- The lower, adjustable part of a pump's suction pipe. It must draw from the floor of bottles 210 to 280 mm deep, measured from the rim.
- Datum: the bottle's rim; depths run downwards.
- It slides in a fixed tube of 7 mm bore, whose lower end lies at 163 mm. Nothing may rise above 20.5 mm.
- A sealing plug is welded into its top: spigot 5.2 mm across and 5 mm long, with a head 6 mm tall above the tube's end.
- Flow 25 ml/s. The end may rest on the floor and must still draw.
- Acids, solvents, steam at 121 °C.
- 8,000 needed each year.

This is a plain length of FEP tube, which resists the liquids and welds to its plug. Cutting stock tube needs no mould.

Outside it is 6 mm, 0.5 mm clear all round in the fixed tube, so only the plug rubs. The 5 mm bore has 19.6 mm², and 25 ml/s runs at 1.3 m/s. The plug's 5.2 mm spigot is tight in it for welding.

The length is 155 mm on the axis. In a bottle 280 mm deep the tube's top stands at about 124 mm, so 39 mm still overlaps the fixed tube. In one 210 mm deep the top is at about 54 mm, and the plug's head stays well below the 20.5 mm limit.

The lower end is cut at 25°. One side then stands 6 × tan 25° = 2.8 mm higher than the other, so the bottle's floor cannot close it.

The model, in CadQuery:

```python
"""Sliding tube. Cut at a slant, so that the bottle's floor cannot shut it.

Its origin lies on the axis at the slanted lower end, not at the bottle's rim, and z runs up.
"""

import math

import cadquery as cq

SLIDE_D = 6
SLIDE_BORE = 5
SLIDE_L = 155
SLIDE_SLANT = 25

rise = SLIDE_D * math.tan(math.radians(SLIDE_SLANT))

# Everything below the slanted end
below = (
    cq.Workplane("XZ")
    .polyline([
        (-SLIDE_D, -rise),
        (SLIDE_D, rise),
        (SLIDE_D, -2 * SLIDE_D),
        (-SLIDE_D, -2 * SLIDE_D),
    ])
    .close()
    .extrude(SLIDE_D, both=True)
)

inner = (
    cq.Workplane("XY")
    .workplane(offset=-SLIDE_D)
    .circle(SLIDE_D / 2)
    .circle(SLIDE_BORE / 2)
    .extrude(SLIDE_L + SLIDE_D)
    .cut(below)
)

result = inner
```
